Tyre for the left wheels of a 1.4 kg indoor rover, on carpet, tile and wood.

- Rolling diameter: 80 mm.
- Rim, measured from the wheel's mid-plane, outboard positive: bead seat of 29 mm radius, from 12.8 mm to a flange at 15.5 mm. The flange has a radius of 33 mm and ends at 18.2 mm. A hump, 0.7 mm high, borders the seat inboard. The rim's inner end, at -20.5 mm, has a radius of 28.7 mm.
- It must go on by hand and come off for replacement, so cement is ruled out.
- Each wheel carries 3.4 N at rest and 12 N in a bump, and may pass 0.2 N m.
- It should soften small edges and grip carpet pile.
- Quantity: 100,000 a year.

Grip and a stretch fit both call for a soft elastomer. TPE can be injection moulded, which suits 100,000 a year.

The outer bead is 2.6 mm wide with an inner radius of 27.8 mm, so the 29 mm seat stretches it by 4%. The hump and flange trap it. The hold of both beads together is estimated at 0.6 N m, three times the drive torque, and is still to be tested. The inner bead, 27.5 mm in radius, grips the rim's other end.

Between the beads the tyre is a hollow barrel with a 2.8 mm wall, which can give over an edge. The barrel's radius is 38 mm, and lugs bring it to 40.

There are 14 lugs on each side, 3.2 mm wide and staggered. They run aslant from the crown and hook toward the shoulder, giving carpet pile edges to catch on. Four slides form the tread, and the gate is on the inner bead.

The model, in FreeCAD:

```python
"""Left tyre."""

import math
import FreeCAD as App
import Part
from FreeCAD import Vector

TYRE_R, CARCASS_R, TYRE_HALF, LUGS, LUG_W = 40, 38, 18, 14, 3.2
RIM_R = 33
LIP = 21.5
BEAD_R = 29
BEAD_W = 2.6
STRETCH = 1.2
ORIGIN, AXIS = Vector(0, 0, 0), Vector(0, 0, 1)


def polar(r, degrees):
    """A point of the XZ plane."""
    return Vector(r * math.cos(math.radians(degrees)), 0, r * math.sin(math.radians(degrees)))


def spun(points):
    """Revolves a figure of (radius, height) points about the Z axis."""
    corners = [Vector(r, 0, z) for r, z in points]
    return Part.Face(Part.makePolygon(corners + corners[:1])).revolve(ORIGIN, AXIS, 360)


def slot(a, b, c, radius, width):
    """A round-ended slot along a-b-c, square to the X axis, its bend at b rounded by radius."""
    w = width / 2
    d1, d2 = (b - a).normalize(), (c - b).normalize()
    n1, n2 = Vector(1, 0, 0).cross(d1), Vector(1, 0, 0).cross(d2)
    half_turn = d1.getAngle(d2) / 2
    setback = radius * math.tan(half_turn)
    inward = (d2 - d1).normalize()
    middle = b + inward * (radius / math.cos(half_turn) - radius)
    path = [(a, n1), (b - d1 * setback, n1), (middle, (n1 + n2).normalize()), (b + d2 * setback, n2), (c, n2)]
    left = [point + normal * w for point, normal in path]
    right = [point - normal * w for point, normal in path]
    curves = [
        Part.LineSegment(left[0], left[1]),
        Part.Arc(left[1], left[2], left[3]),
        Part.LineSegment(left[3], left[4]),
        Part.Arc(left[4], c + d2 * w, right[4]),
        Part.LineSegment(right[4], right[3]),
        Part.Arc(right[3], right[2], right[1]),
        Part.LineSegment(right[1], right[0]),
        Part.Arc(right[0], a - d1 * w, left[0]),
    ]
    return Part.Face(Part.Wire([curve.toShape() for curve in curves]))


def lug(hand, side, angle):
    """Runs aslant from the crown, and hooks round toward the shoulder."""
    profile = slot(
        Vector(26, -7.5 * hand, 2.8 * side),
        Vector(26, 4.5 * hand, 10.5 * side),
        Vector(26, 3.5 * hand, 15.2 * side),
        4.5,
        LUG_W,
    )
    bar = profile.extrude(Vector(16, 0, 0))
    # the spheres' seams lie on the far side from the lug
    bar = bar.common(Part.makeSphere(TYRE_R).rotated(ORIGIN, AXIS, 180))
    bar = bar.cut(Part.makeSphere(CARCASS_R - 0.6).rotated(ORIGIN, AXIS, 180))
    return bar.rotated(ORIGIN, AXIS, angle)


RIM_FLANGE = TYRE_HALF - 2.5
hand = -1

seat, shoulder = RIM_FLANGE, math.degrees(math.asin(TYRE_HALF / CARCASS_R))
crown = [polar(CARCASS_R, a) for a in (-shoulder, 0, shoulder)]
inside = [polar(CARCASS_R - 2.8, a) for a in (21.5, -3.5, -28.5)]
upper = Part.makePolygon([
    crown[2],
    Vector(RIM_R, 0, TYRE_HALF),
    Vector(RIM_R + 0.1, 0, seat),
    Vector(BEAD_R - STRETCH, 0, seat),
    Vector(BEAD_R - STRETCH, 0, seat - BEAD_W),
    inside[0],
])
lower = Part.makePolygon([
    inside[2],
    Vector(BEAD_R - STRETCH - 0.3, 0, -TYRE_HALF),
    Vector(BEAD_R - STRETCH - 0.3, 0, 1 - LIP),
    Vector(BEAD_R + 1.4, 0, 1 - LIP),
    crown[0],
])
section = Part.Wire([Part.Arc(*crown).toShape()] + upper.Edges + [Part.Arc(*inside).toShape()] + lower.Edges)
carcass = Part.Face(section).revolve(ORIGIN, AXIS, 360)

rib = spun([(CARCASS_R - 0.3, -0.4), (CARCASS_R + 0.2, -0.2), (CARCASS_R + 0.2, 0.2), (CARCASS_R - 0.3, 0.4)])  # a fine rib round the crown, 0.2 mm high
carcass = carcass.fuse(rib).removeSplitter()
lugs = [lug(hand, side, (360 * k + 90 * side) / LUGS) for side in (-1, 1) for k in range(LUGS)]

result = carcass.multiFuse(lugs).removeSplitter()
Part.show(result)
```
